Where a drone's arm leaves the body, a round carbon tube passes through a thin plastic skin. A collar on the tube is to fill the opening neatly.

- Tube: 16 mm outside diameter.
- Opening: 18.6 mm across, measured square to the tube. The collar must not touch the skin.
- The skin is 1.3 mm thick and crosses the tube at a slant, up to 39° from square.
- Seen from any side, the opening must show the collar and not bare tube.
- It carries no load apart from handling, and lives in dust and sun.
- Four are fitted to each aircraft: 1,000 a year.

Tube and opening leave 1.3 mm on each side for collar and clearance. A ring of 18 mm outside and 16.1 mm inside leaves 0.3 mm to the skin and 0.05 mm for glue, with a wall of 0.95 mm. That is comfortable to turn in 6061 aluminium: it comes from tube stock in one chucking, is parted off, and is then painted.

The slant sets the length. Across an 18 mm ring, 39° shifts the skin's edge by 18 x tan 39° = 14.6 mm, and the skin's thickness adds 1.7 mm. I need 16.3 mm and make it 22 mm, which leaves some freedom in where it is bonded.

One end has 0.3 mm chamfers inside and out. The inner one helps the ring on to the tube.

The model, in CadQuery:

```python
"""Arm collar."""

import cadquery as cq

COLLAR_D = 18
COLLAR_BORE = 16.1
COLLAR_LENGTH = 22
EDGE = 0.3

result = (
    cq.Workplane("XY")
    .circle(COLLAR_D / 2)
    .circle(COLLAR_BORE / 2)
    .extrude(COLLAR_LENGTH)
    .faces(">Z")
    .edges()
    .chamfer(EDGE)
)
```
